- Closes the greased wedge chamber in the front of a three-jaw gripper, and comes off for regreasing.
- Datum: gripper axis and the seat under the cover, z outward.
- Seat: round recess 33.3 mm across in an aluminium body, whose face is at z 2.
- Jaws at 0, 120 and 240°, 7.95 mm wide. Above the seat they begin at radius 10 when closed and move 4 mm outward. Below it, a nose reaches in to radius 8.
- Fingers sweep across at z 5.
- Fixing points: three M3 threads on a 23.5 mm circle, midway between jaws, for countersunk heads 5.5 mm across and 1.65 mm high.
- The wedge comes within 0.23 mm of the seat plane. During assembly it leans on the cover while the piston is pushed on by hand.
- Light dust, frequent handling; 4,000 a year.

A flat plate does this job, so it is laser-cut from 2 mm stainless 304, countersunk in a jig and brushed. Stainless needs no coating that a screwdriver could chip.

Two millimetres brings the top flush with the body and swallows the 1.65 mm screw heads. The fingers then pass over a smooth face. The countersinks are 6.4 mm wide, which sets the heads just below the surface.

The disc is 32.7 mm across, 0.3 mm clear of its recess all round. Three notches 8.8 mm wide let the jaws through with over 0.4 mm on each side. They end at radius 9: 1 mm short of the closed jaw, yet 1 mm over its nose, so the chamber is covered when closed. With the jaws open a gap of 3 mm remains at each notch. I accept it, because a plate that followed the jaws would need moving parts.

The part in CadQuery (millimetres):

```python
"""Cover."""

import cadquery as cq

JAW_COUNT = 3
COVER_D = 32.7
COVER_T = 2
NOTCH_W = 8.8
NOTCH_R = 9  # axis to the notch's end
NOTCH_CORNER = 0.2
SCREW_PCD = 23.5
COVER_HOLE = 3.6
COVER_SINK = 6.4

notches = (
    cq.Workplane("XY")
    .polarArray(NOTCH_R + COVER_D / 2, 0, 360, JAW_COUNT)
    .rect(COVER_D, NOTCH_W)
    .extrude(COVER_T)
    .edges("|Z")
    .fillet(NOTCH_CORNER)
)

cover = (
    cq.Workplane("XY")
    .circle(COVER_D / 2)
    .extrude(COVER_T)
    .cut(notches)
    .faces(">Z")
    .workplane(origin=(0, 0, COVER_T))
    .polarArray(SCREW_PCD / 2, 180 / JAW_COUNT, 360, JAW_COUNT)
    .cskHole(COVER_HOLE, COVER_SINK, 90)
)

result = cover
```
